- Holds an air bellows down on a flexible strip along the back of a finger, between two groups of folds.
- Datum: collar centre at x = 0, cloth face at z = 0, x along the finger.
- Bellows: plain tube 10.5 across on an axis at z = 14.5. Folds 19 across begin 2.0 mm to either side.
- Strip: a tooth 10 long, 19.5 wide, top at z = 6.5. Its window is 12 wide and 6.2 long, and widens to 13.8 below z = 3.8. Keep above z = 2.0, and above z = 3.6 in the middle of the window, where the next link's tongue lies, 7 wide.
- The strip hinges at z = 3.0, midway to the next collar, 16.8 mm on. Neighbouring collars must stop each other at 6° of backward bend, against 74 N mm from vacuum.
- It must come off for a bellows change.
- 780,000 a year.

At 780,000 a year the mould should have no slides, so its long faces are drafted both ways from its middle plane and it parts there. The material is ABS.

A web 2.6 mm thick fits between the folds with about 0.7 mm on each side at the axis. Its seat is open downward, and the 10.5 mm tube snaps in through a throat of 8.8. Two legs, 12 mm across, carry 0.8 mm barbs that catch at z = 3.8. Once they are in the window they can't spread, so the tooth also keeps the bellows in. For a bellows change, the flexible tooth has to give way round the barbs.

Two horns run each way at z = 7.5, under the sides of the folds, and meet the next collar's at 6°. They stand 4.5 mm above the hinge, so the vacuum loads them with 74 / 4.5 = 16 N, about 8 N each, or 3 MPa at their tips. A visor 8 mm long with a flat top covers the nearest folds, 0.35 mm clear of them.

CAD program (build123d, mm):

```python
"""Collar. A clip over the plain tube between two groups, with a visor over the nearest folds. The strip's tooth holds its legs together."""

import math
from build123d import *

DRAFT = 1
BORE_DRAFT = 0.5
PITCH = 16.8  # collar to collar along the strip
STRIP_T = 1.2
SADDLE_H = 6.5
TONGUE_T = 2.4
HINGE_Z, AXIS_Z = TONGUE_T + STRIP_T / 2, 14.5  # a digit bends in the strip's web, half way up the teeth
LEVER = AXIS_Z - HINGE_Z
BACKWARD = 6  # degrees by which each group of folds is drawn back when its stop horns meet, as drawn
BELLOWS_D = 19
ROOT_D = 10.5
SPAN = PITCH * math.cos(math.radians(BACKWARD / 2)) - 2 * LEVER * math.sin(math.radians(BACKWARD / 2))  # collar to collar on the axis
HORN_W, HORN_T, HORN_Y, HORN_Z = 2, 1.6, 8.1, SADDLE_H + 1
COLLAR_T = 2.6
COLLAR_TOP = 25.5
VISOR_L = 8
VISOR_W = 11
VISOR_T = 1.1
VISOR_Z = 19.5
FOLD_PLAY, SEAT_PLAY = 0.35, 0.1  # round the folds, and round what lies in a slot
FOOT_L, FOOT_W, LEG_T, LEG_Z, CATCH, CATCH_Z = 6, 12, 1.6, 2.6, 0.8, 3.8  # clip under each collar
BODY_Z = SADDLE_H + 0.2


def turned(points, plane=Plane.XY):
    """A solid of revolution from (along, radius) points: about x, or on Plane.ZX about z."""
    with BuildPart() as part:
        with BuildSketch(plane) as profile:
            with BuildLine():
                Polyline(*points, close=True)
            make_face()
        revolve(profile.sketch, axis=Axis(plane.origin, plane.x_dir))
    return part.part


def airway(d, start, end, slope=0.01):
    """A cored passage along x, which narrows a little from start to end."""
    return turned([(start, 0), (start, d / 2), (end, d / 2 - abs(end - start) * slope), (end, 0)])


def on_axis(x, side=1):
    """The plane across the folds ahead of a collar (side 1) or behind it (-1), at x along their axis."""
    return Plane((0, 0, AXIS_Z), z_dir=(side, 0, math.tan(math.radians(BACKWARD / 2)))).offset(x)


THROAT = FOOT_W - 2 * LEG_T


def legs(span, top=BODY_Z + 0.6):
    """Two barbed legs over a span of x, drafted from its start."""
    y = FOOT_W / 2
    with BuildPart() as pair:
        with BuildSketch(Plane.YZ.offset(span[0])) as profile:
            Polygon((y - LEG_T, LEG_Z), (y - 0.2, LEG_Z), (y + CATCH, CATCH_Z - 0.4), (y + CATCH, CATCH_Z), (y, CATCH_Z), (y, AXIS_Z), (y - LEG_T, AXIS_Z), align=None)
            mirror(about=Plane.YZ)
        extrude(profile.sketch, amount=abs(span[1] - span[0]), dir=(math.copysign(1, span[1] - span[0]), 0, 0), taper=DRAFT)
        split(bisect_by=Plane.XY.offset(top), keep=Keep.BOTTOM)
    return pair.part


def slot(d, span):
    """A seat on the axis for something d across, open downward; a bellows snaps in between the legs."""
    with BuildPart() as room:
        with BuildSketch(Plane.YZ.offset(span[0])) as profile:
            with Locations((0, AXIS_Z)):
                Circle(d / 2 + SEAT_PLAY)
                Rectangle(min(d + SEAT_PLAY, THROAT), AXIS_Z, align=(Align.CENTER, Align.MAX))
        extrude(profile.sketch, amount=span[1] - span[0], dir=(1, 0, 0))
    return room.part


def fold_room(start):
    """The room for the folds, from start toward -x."""
    return Pos(Z=AXIS_Z) * airway(BELLOWS_D + 2 * FOLD_PLAY, start, -PITCH / 2, -0.01)


def horns():
    """Two spurs toward -x, under the sides of the folds. They meet those of the next collar, so that vacuum can't bend the finger further back."""
    with BuildPart() as spurs:
        with BuildSketch(Plane.YZ) as root:
            with Locations([(y, HORN_Z) for y in (-HORN_Y, HORN_Y)]):
                RectangleRounded(HORN_W, HORN_T, 0.4)
        extrude(root.sketch, amount=PITCH / 2, dir=(-1, 0, 0), taper=BORE_DRAFT)
        split(bisect_by=on_axis(SPAN / 2 - 0.01, -1), keep=Keep.BOTTOM)
    return spurs.part


with BuildPart() as collar:
    with BuildSketch(Plane.YZ) as visor:
        with Locations((0, AXIS_Z)):
            Circle(BELLOWS_D / 2 + FOLD_PLAY + VISOR_T)
            Trapezoid(VISOR_W + 4, COLLAR_TOP - AXIS_Z, 80, align=(Align.CENTER, Align.MIN))
        split(bisect_by=Plane.ZX.offset(VISOR_Z))
    extrude(visor.sketch, amount=VISOR_L / 2, dir=(-1, 0, 0), taper=BORE_DRAFT)
    with BuildSketch(Plane.YZ) as web:
        with Locations((0, SADDLE_H)):
            RectangleRounded(2 * HORN_Y + HORN_W + 0.4, VISOR_Z - SADDLE_H + 0.5, 0.4, align=(Align.CENTER, Align.MIN))
    extrude(web.sketch, amount=COLLAR_T / 2, dir=(-1, 0, 0))
    add(legs((0, -FOOT_L / 2)))
    add([fold_room(-COLLAR_T / 2), slot(ROOT_D, (-FOOT_L, 0))], mode=Mode.SUBTRACT)
    add(horns())
    mirror(about=Plane.YZ)

result = collar.part
```
